- Purpose: hold and seal a vibrating mesh disc over a wet wick, without damping it.
- Disc: 16 mm across, 0.6 mm thick, 108 kHz. A piezo ring covers it from 7.8 mm diameter to the rim, and the mesh lies inside.
- Datum: the flat wet seat below. The disc's underside belongs 1.0 mm above it.
- A cap presses from above, its face 2.3 mm over the seat, but only outside 16.4 mm diameter; its bore is 19.4 mm.
- The wick, 8 mm across, touches the disc from below.
- Plain water, room temperature.
- Fitted by hand, 200,000 a year.

The disc must flex, so it is held only at its rim, by something much softer than itself. Silicone of about 30 Shore A does that, seals, and lasts in water.

The holder is a ring of 19 mm with a groove that grips both faces of the rim by 1 mm. The opening is 14 mm, well outside the mesh and the wick. The groove is 15.9 mm across, so it hugs the 16 mm disc.

Both lips are 1 mm thick; the lower one sets the disc's height. The ring is 2.6 mm high in a gap of 2.3, so the cap squeezes it by 0.3 mm, outside the disc, and seals it to the seat without clamping the ceramic. To put the disc in, the lip stretches from 14 to 16 mm, about 14%. The same softness lets the ring strip off its mould core.

CAD program (build123d, mm):

```python
"""Disc holder. A soft ring whose groove holds the disc by both faces of its rim, free to flex."""

from build123d import *

R = 125
DISC_D = 16
DISC_T = 0.6
HOLDER_D = 19
HOLDER_LIP = 1
HOLDER_GRIP = 1


def inside_corners(shape):
    """The edges at which two faces meet in a sharp inside corner."""
    sides = {}
    for face in shape.faces():
        for edge in face.edges():
            sides.setdefault(edge, []).append(face)
    corners = ShapeList()
    for edge, both in sides.items():
        if len(both) == 2:
            first, second = (face.normal_at(edge @ 0.5) for face in both)
            if first.cross(second).dot(edge % 0.5) < -0.3:
                corners.append(edge)
    return corners


def rooted(body, z, radius):
    """The body with a fillet round its foot, where it stands on a face at z or hangs from it."""
    ground = Solid.make_box(4 * R, 4 * R, 1, Plane((-2 * R, -2 * R, z - (body.center().Z > z))))
    whole = ground.fuse(body)
    return whole.fillet(radius, inside_corners(whole).filter_by_position(Axis.Z, z - 0.01, z + 0.01)).cut(ground)


def revolved(profile):
    """A solid about z from (radius, z) corners; a third number rounds its corner."""
    with BuildPart() as round_body:
        with BuildSketch(Plane.XZ) as section:
            Polygon(*[corner[:2] for corner in profile], align=None)
            for r, z, blend in (corner for corner in profile if any(corner[2:])):
                fillet(section.vertices().sort_by_distance((r, z))[0], blend)
        revolve()
    return round_body.part


def turn(profile, at=((0, 0),), mode=Mode.ADD, root=0.0):
    """root rounds its foot, at the level of the first corner."""
    body = revolved(profile)
    body = rooted(body, profile[0][1], root) if root else body
    with Locations(*at):
        add(body, mode=mode)


lip, groove, high = DISC_D / 2 - HOLDER_GRIP, DISC_D / 2 - 0.05, 2 * HOLDER_LIP + DISC_T
with BuildPart() as holder:
    turn([(lip, 0), (HOLDER_D / 2, 0), (HOLDER_D / 2, high), (lip, high), (lip, high - HOLDER_LIP), (groove, high - HOLDER_LIP), (groove, HOLDER_LIP), (lip, HOLDER_LIP)])

result = holder.part
```
